We need the small gear on the motor shaft of a toy robot, 20,000 a year.

Measure from the motor's front face. The shaft is plain steel, 2 mm across, and ends at 9 mm. A wooden plate fills the first 2.5 mm; the fitted gear passes through its 6.05 mm hole. The gear must go on by hand pressure with no key or glue, and finish flush with the shaft's end.

It drives an acetal gear of 55 teeth, module 0.5, 20 degrees, profile shift -0.4, tip diameter 28.5 and root diameter 25.85 mm. That gear's teeth lie from 3.8 to 5.3 mm and wander 0.3 mm either way. The reduction wanted is about 6. Centres vary from 15.95 to 16.15 mm, and the teeth must neither bind nor lose contact.

Torque is 3.6 mN m at the very most, speed up to 5,500 rpm. It runs dry, indoors.

Nine teeth give 55 / 9 = 6.1. So few teeth have weak roots, and a profile shift of +0.4 thickens them and matches the gear's -0.4. The tip diameter is 5.75 mm, which passes the hole, and the root 3.2 mm. At the shortest centres, 15.95 - 14.25 - 1.6 = 0.1 mm stays free under the gear's tips.

I mould it in PA6, which runs well dry against acetal. The load is small: 3.6 mN m at a pitch radius of 2.25 mm is 1.6 N.

It is 6 mm long, from 3 to 9 mm, so it clears the wooden plate by 0.5 mm and covers the gear wherever that wanders.

The bore first guides the shaft at 2 mm, then grips at 1.92 mm over the last 2.5 mm. That stretches the plastic by about 4%, with only 0.6 mm of wall under the teeth. The grip therefore lies from 6.5 mm outward, clear of the meshing teeth.

CAD program (CadQuery, mm):

```python
"""Pinion. Its inner end, at z = 0, lies 3 mm from the motor's front face; z runs outward along the shaft."""

import math
import cadquery as cq

AXLE_D = 2
PRESS_BORE = 1.92  # tight over the scatter of moulding and shaft
PRESS_L = 2.5  # only so much of a bore grips, so that it can be pushed on by hand
LEAD_IN = 0.3
MODULE = 0.5
PRESSURE_ANGLE = 20
BACKLASH = 0.1
ROOT_R = 0.15
PINION_TEETH = 9
SHIFT = 0.4  # outward on the pinion, inward on the drive gear
PINION_ADDENDUM = 0.85
PINION_DEDENDUM = 1.7
PINION_L = 6  # flush with the end of the shaft


def polar(radius, angle):
    return radius * math.cos(angle), radius * math.sin(angle)


def gear(teeth, length, shift=0, addendum=1, dedendum=1.25):
    """Involute spur teeth, the first on +x; under the base circle a flank is radial."""
    pitch = MODULE * teeth / 2
    base, root, tip = pitch * math.cos(math.radians(PRESSURE_ANGLE)), pitch + (shift - dedendum) * MODULE, pitch + (shift + addendum) * MODULE
    thickness = MODULE * (math.pi / 2 + 2 * shift * math.tan(math.radians(PRESSURE_ANGLE))) - BACKLASH / 2

    def involute(radius):
        angle = math.acos(min(base / radius, 1))
        return math.tan(angle) - angle

    def flank(radius, side=1):
        x, y = polar(radius, thickness / (2 * pitch) + involute(pitch) - involute(radius))
        return x, side * y

    start = max(base, root - ROOT_R)
    middle = (start + tip) / 2
    tooth = (
        cq.Workplane("XY")
        .lineTo(*flank(start, -1))
        .threePointArc(flank(middle, -1), flank(tip, -1))
        .lineTo(*flank(tip))
        .threePointArc(flank(middle), flank(start))
        .close()
        .extrude(length)
    )
    body = cq.Workplane("XY").circle(root).extrude(length)
    for i in range(teeth):
        body = body.union(tooth.rotate((0, 0, 0), (0, 0, 1), 360 * i / teeth))
    return (
        body.edges("|Z")
        .filter(lambda e: abs(math.hypot(e.Center().x, e.Center().y) - root) < 1e-4)
        .fillet(ROOT_R)
    )


def press_bore(length, stop=0):
    """The bore that first guides and then grips a 2 mm shaft, which enters at z = 0; just before a stop it narrows round the shaft's chamfer."""
    guide, r, tip = AXLE_D / 2, PRESS_BORE / 2, AXLE_D / 2 - LEAD_IN
    end = [(r, length - stop - (r - tip)), (tip, length - stop), (tip, length)] if stop else [(r, length)]
    grip_from = end[0][1] - PRESS_L
    return (
        cq.Workplane("XZ")
        .polyline([(0, 0), (guide + LEAD_IN, 0), (guide, LEAD_IN), (guide, grip_from - LEAD_IN), (r, grip_from), *end, (0, length)])
        .close()
        .revolve(360, (0, 0, 0), (0, 1, 0))
    )


pinion = gear(PINION_TEETH, PINION_L, SHIFT, PINION_ADDENDUM, PINION_DEDENDUM).cut(press_bore(PINION_L))

result = pinion
```
